This lever holds a breaker's spring-loaded cradle until a sear lets it go. The origin is its 3.9 mm pivot pin. The cradle's tip, 2 mm thick, pushes upward at y = 6.5, and its end is at x = 4.6. From there down, the cradle's rim curves away from the latch, with a radius of 43.5 mm about the cradle's pivot at (48, 10). The push is up to about 130 N.

The sear pivots at (-11, 21). Its tip ends at x = 0, with its underside at y = 20.6, and blocks the latch from turning toward it. Once the sear lifts, the cradle must push the latch aside by itself, even when dry. A spring of 3.6 mm bore pushes the latch back toward the cradle with 1 N at y = 10.5. During a reset the cradle goes 1.9 mm below its place, and the sear must not drop off the latch meanwhile. The yearly quantity is 30,000.

Whether the latch lets go is a matter of leverage. The cradle pushes 4.6 mm beside the pivot. Friction acts 6.5 mm above it, plus 2 mm for the pin's own radius. The latch frees itself up to a friction coefficient of about 4.6 / 8.5 = 0.54. Greasy or oxidised steel stays well below that, but clean dry steel can reach it, so this is to be tested. A higher hook would lower this limit.

The hook overlaps the cradle's tip by 1.3 mm, so 130 N presses on about 2.5 mm². For that I use C45, blanked 2 mm thick and hardened to 48 HRC. At the top, a step 0.8 mm high meets the sear's tip level with the sear's pivot, so the load of about 29 N doesn't turn the sear. A ledge 2.2 mm long carries the sear. A heel below the hook rests on the cradle's rim during a reset and keeps that ledge under the sear. A small tang enters the spring.

The model, in CadQuery:

```python
"""Latch. The cradle pulls 4.6 beside the pivot and only 6.5 above it, so the freed latch lets go even dry, up to a friction of 0.54.

While the cradle is pressed past it, its heel stops on the cradle's rim, and the sear stays on its ledge."""

import cadquery as cq

LATCH = cq.Vector(-33, 64)
TRIP = cq.Vector(-44, 85)
PIN_HOLE = 4
CRADLE_T = 2
CATCH_Y = 70.5
SEAR_H = 0.8
LATCH_SPRING_Y = 74.5


def rounded(*corners):
    """Outline through corners (x, y, radius)."""
    points = [corner[:2] for corner in corners]
    outline = cq.Sketch().polygon(points + points[:1])
    for x, y, radius in corners:
        if radius:
            outline.vertices(cq.selectors.NearestToPointSelector((x, y, 0))).fillet(radius).reset()
    return outline


catch, step, tang = CATCH_Y - LATCH.y, TRIP.y - SEAR_H / 2 - LATCH.y, LATCH_SPRING_Y - LATCH.y
face, heel, hook, ledge = 3.9, 4.7, 5.9, -2.2
profile = (
    rounded((-1, 0, 0), (face, 0, 0), (heel, catch - 1.9, 1), (face - 0.3, catch, 0.5),
            (hook, catch, 0), (hook, catch + 2, 1), (face, catch + 5, 2),
            (face + 1, step + 0.3, 0.5), (0, step + SEAR_H, 0), (0, step, 0), (ledge, step, 0.5), (ledge, step - 3, 1),
            (-1, step - 4.5, 1), (-1, tang + 1, 0), (-3, tang + 1, 0.6), (-3, tang - 1, 0.6), (-1, tang - 1, 0))
    .circle(4.5)
    .circle(PIN_HOLE / 2, mode="s")
    .clean()
)
latch = cq.Workplane("XY", origin=(0, 0, -CRADLE_T / 2)).placeSketch(profile).extrude(CRADLE_T)

result = latch
```
